Please design the support for the scanning lidar in a robot's nose. The unit weighs 140 g, has a 54 × 54 mm base with four M3 threads on a 30 × 40 mm pattern (40 across the robot), and must stand with its base 98 mm above the floor, level.

It is fixed to the chassis plate, whose underside is 30 mm above the floor. Straight below the lidar the plate has an opening 60 mm long and 88 mm wide. Beside it are M4 threads at ±12 mm along and ±53 mm across from the lidar's axis. The lidar must be exchangeable from below, without opening the robot. Nothing may hang lower than 25 mm above the floor. Expect vibration from tile joints and some floor damp. One per robot, 3,000 a year.

Exchange from below means that lidar and support leave together through the opening. That suggests a top hat: feet under the plate, two legs up through the hole, and a level top for the lidar.

It is laser cut and bent from 1.52 mm galvanised sheet. The legs stand 80 mm apart inside, 83 mm outside, which clears the 88 mm opening. The strip is 44 mm long, so it also passes the 60 mm. The top face lies 69.5 mm above the underside of the feet, which brings it to 98 mm above the floor.

The feet are 19 mm wide with two 4.5 mm holes each. With the M4 button heads they reach down to about 26 mm, just inside the limit. Two legs tied by the top make a portal, stiff enough for 140 g without ribs. Four 3.4 mm holes take the lidar's screws from beneath.

The part in CadQuery (millimetres):

```python
"""Lidar bracket. z = 0 is the underside of its feet, 28.48 mm above the floor; the lidar's axis stands at x = y = 0."""

import cadquery as cq

CORNERS = ((-1, -1), (-1, 1), (1, -1), (1, 1))
PLATE_Z = 30
THIN_T = 1.52
LIDAR_X, LIDAR_Z, LIDAR_HOLES = -228, 98, (30, 40)
LIDAR_SPAN, LIDAR_FEET = 80, [(LIDAR_X + 12 * i, 53 * j) for i, j in CORNERS]
CLEAR = {3: 3.4, 4: 4.5, 5: 5.5, 6: 6.6, 8: 8.4}


def mirrored(half):
    """A whole outline from its half on the side of +x."""
    return [*half, *((-x, y) for x, y in reversed(half))]


def hat(span, height, foot, thickness, length, bend=1):
    """A top-hat section along x, standing on z = 0; span and height are inside."""
    inside, outside = span / 2, span / 2 + thickness
    under = mirrored([(outside + foot, 0), (inside, 0), (inside, height)])
    over = mirrored([(outside + foot, thickness), (outside, thickness), (outside, height + thickness)])

    def at_bend(edge):
        return abs(edge.Center().y) < outside + thickness / 2

    return (
        cq.Workplane("YZ")
        .polyline(under + over[::-1])
        .close()
        .extrude(length / 2, both=True)
        .edges("|X")
        .edges(">>Z[1] or >>Z[-2]")
        .filter(at_bend)
        .fillet(bend * thickness)
        .edges("|X")
        .edges("<Z or >Z")
        .filter(at_bend)
        .fillet((bend + 1) * thickness)
    )


height = LIDAR_Z - PLATE_Z

result = (
    hat(LIDAR_SPAN, height, 19, THIN_T, 44)
    .copyWorkplane(cq.Workplane("XY", origin=(0, 0, height + THIN_T)))
    .pushPoints([(x - LIDAR_X, y) for x, y in LIDAR_FEET])
    .hole(CLEAR[4])
    .copyWorkplane(cq.Workplane("XY", origin=(0, 0, height + THIN_T)))
    .rarray(*LIDAR_HOLES, 2, 2)
    .hole(CLEAR[3])
)
```
